A hollow steel column, 340 mm wide, is open at the back between two flanges. This part closes the opening and keeps fingers away from a lift inside.

Datum: the column's centre line, at the top edge of the plate below the opening; seen from behind.
- The next plate above begins at 485 mm.
- M5 threads in the flanges at 145 mm either side, 25, 240 and 460 mm up. Their heads stand 1 mm proud of the flanges.
- Seven cables, 3 to 6 mm thick, pass through together 55 mm to the left and 50 mm up, in a bought split grommet for a 25 mm hole.
- It must come off for service with those cables still connected.
- Load: a leaning hand and a soft foam seal. Indoors, wiped with disinfectant.
- 60 a year.

The opening is flat and carries almost nothing, so a flat sheet does the job: 1.5 mm aluminium 5052, laser cut and powder coated, with no bends. It is 330 x 481 mm. That leaves 2 mm to the plates above and below, and 5 mm to the column's edge on each side, so coating and welding errors don't make it bind.

Six 5.5 mm holes match the M5 threads. The sheet rests on their heads, 1 mm clear of the flanges.

The cables decide the one odd feature. A closed 25 mm hole would trap them, and every plug would have to come off first. An 8 mm slit therefore runs from the hole down to the lower edge. The thickest cable is 6 mm, so each one slips out sideways once the split grommet is opened. The outer corners have a 4 mm radius, for the hands that lift it off.

CAD program (CadQuery, mm):

```python
"""Lower rear cover. The brief's datum lies at x = 0, y = 260; x runs to the left as seen from behind, y up, and z into the column from the sheet's outer face."""

import cadquery as cq

CLEAR = {3: 3.4, 4: 4.5, 5: 5.5, 6: 6.6, 8: 9, 10: 11, 12: 13, 16: 17.5}  # clearance holes, ISO 273
COVER_T = 1.5
REAR_COVER_X, REAR_SCREW_X = 165, 145
LOWER_COVER_W, LOWER_SCREWS_W = (262, 743), (285, 500, 720)
COLUMN_GROMMET = (55, 310)
COLUMN_GROMMET_HOLE = 25
CABLE_SLIT = 8


def span(x0, x1, y0, y1):
    """A plate of the cover's thickness between its edges."""
    return (
        cq.Workplane("XY")
        .center((x0 + x1) / 2, (y0 + y1) / 2)
        .rect(abs(x1 - x0), abs(y1 - y0))
        .extrude(COVER_T)
    )


def grid(xs, ys):
    return [(x, y) for x in xs for y in ys]


def both(x):
    return (x, -x)


cover = span(-REAR_COVER_X, REAR_COVER_X, *LOWER_COVER_W).edges("|Z").fillet(4)
screw_holes = (
    cq.Workplane("XY")
    .pushPoints(grid(both(REAR_SCREW_X), LOWER_SCREWS_W))
    .circle(CLEAR[5] / 2)
    .extrude(COVER_T)
)
grommet_hole = cq.Workplane("XY").pushPoints([COLUMN_GROMMET]).circle(COLUMN_GROMMET_HOLE / 2).extrude(COVER_T)
cable_slit = span(COLUMN_GROMMET[0] - CABLE_SLIT / 2, COLUMN_GROMMET[0] + CABLE_SLIT / 2, LOWER_COVER_W[0], COLUMN_GROMMET[1])  # the cables slip out here

result = cover.cut(screw_holes).cut(grommet_hole).cut(cable_slit)
```
